The beam on top of a router's wall ends in an open tube, 200 mm wide and 100 mm high, which has to be closed by a piece that also holds the end of a pleated cover and a sheet-metal end cap. With the beam's underside as datum, the pleated cover's frame has M5 threads 89 mm either side of the middle and 189 mm up, and its top is at 200 mm; the cap slips over the piece from outside and takes two M4 screws in each side, at 30 and 90 mm. The piece may be up to 220 mm wide, sees dust and the odd knock, and is needed 80 times a year.

One flat plate does all three jobs: S235, 208 mm wide, 215 mm high and 10 mm thick, laser-cut and welded to the beam's end.

It stands 4 mm proud of the beam on each side, which leaves a land for the weld. At the wall's front a cross tie meets the beam flush with its end, so there the inner side has no land, and the weld runs along the other sides. Its top is 15 mm above the pleated cover's frame, so the frame is hidden from outside. Two 5.5 mm holes take the frame's M5 screws from the outside, where they can be reached before the cap goes on.

The thickness comes from the cap's screws. They enter the plate's edges, and an M4 core hole of 3.3 mm leaves a little over 3 mm of steel on either side. These four threads are drilled in a jig, since a laser can't cut into an edge.

The part in FreeCAD (millimetres):

```python
"""Wall end plate, drawn about its middle with y up: the beam's underside is at y = -107.5, and the face that is welded to the beam is on z = 0."""

import math
import FreeCAD as App
import Part
from FreeCAD import Vector

X, Z = Vector(1, 0, 0), Vector(0, 0, 1)
SIDES = (-1, 1)  # left, right
PITCH = {3: 0.5, 4: 0.7, 5: 0.8, 6: 1, 8: 1.25, 10: 1.5, 12: 1.75, 16: 2, 20: 2.5}
CLEARANCE = {3: 3.4, 4: 4.5, 5: 5.5, 6: 6.6, 8: 9, 10: 11, 12: 13, 14: 15, 16: 17.5}
DRILL_POINT = 118
POST_W = 200
TOP_BEAM_H = 100
FOLD = 22
BELLOWS_H = 100
FRAME_SCREW = 5
END_PLATE_W, END_PLATE_H, END_PLATE_T = 208, 215, 10
END_COVER_SCREW = 4
END_COVER_SCREW_ZS = (30, 90)


def drill_size(kind, size):
    if kind == "blind":
        return round(size - PITCH[size], 1)
    return CLEARANCE[size]


def drill_depth(kind, size, depth):
    """How deep the drill cuts its full diameter: three pitches past a blind thread."""
    return depth + 3 * PITCH[size] if kind == "blind" else depth


def drill(shape, bores):
    """Cuts the holes of a table in the shape. Kinds: clear for a screw; blind."""
    for kind, size, points, out, depth in bores:
        inward = out * -1
        r = drill_size(kind, size) / 2
        deep = drill_depth(kind, size, depth)
        for p in points:
            shape = shape.cut(Part.makeCylinder(r, deep, p, inward))
            if kind == "blind":
                shape = shape.cut(Part.makeCylinder(size / 2, depth, p, inward))
                point_h = r / math.tan(math.radians(DRILL_POINT / 2))
                shape = shape.cut(Part.makeCone(r, 0, point_h, p + inward * deep, inward))
    return shape


Y_FRAME_SPOTS = [(s * (POST_W - FOLD) / 2, BELLOWS_H - FOLD / 2) for s in SIDES]  # from the beam's top
END_PLATE_FRAME_SCREWS = ("clear", FRAME_SCREW, [Vector(x, y + TOP_BEAM_H - END_PLATE_H / 2, END_PLATE_T) for x, y in Y_FRAME_SPOTS], Z, END_PLATE_T)
END_PLATE_HOLES = [END_PLATE_FRAME_SCREWS] + [
    ("blind", END_COVER_SCREW, [Vector(s * END_PLATE_W / 2, z - END_PLATE_H / 2, END_PLATE_T / 2) for z in END_COVER_SCREW_ZS], X * s, 10) for s in SIDES]
w = END_PLATE_W
h = END_PLATE_H
t = END_PLATE_T

part = Part.makeBox(w, h, t, Vector(-w / 2, -h / 2, 0))
part = drill(part, END_PLATE_HOLES)

result = part
Part.show(result)
```
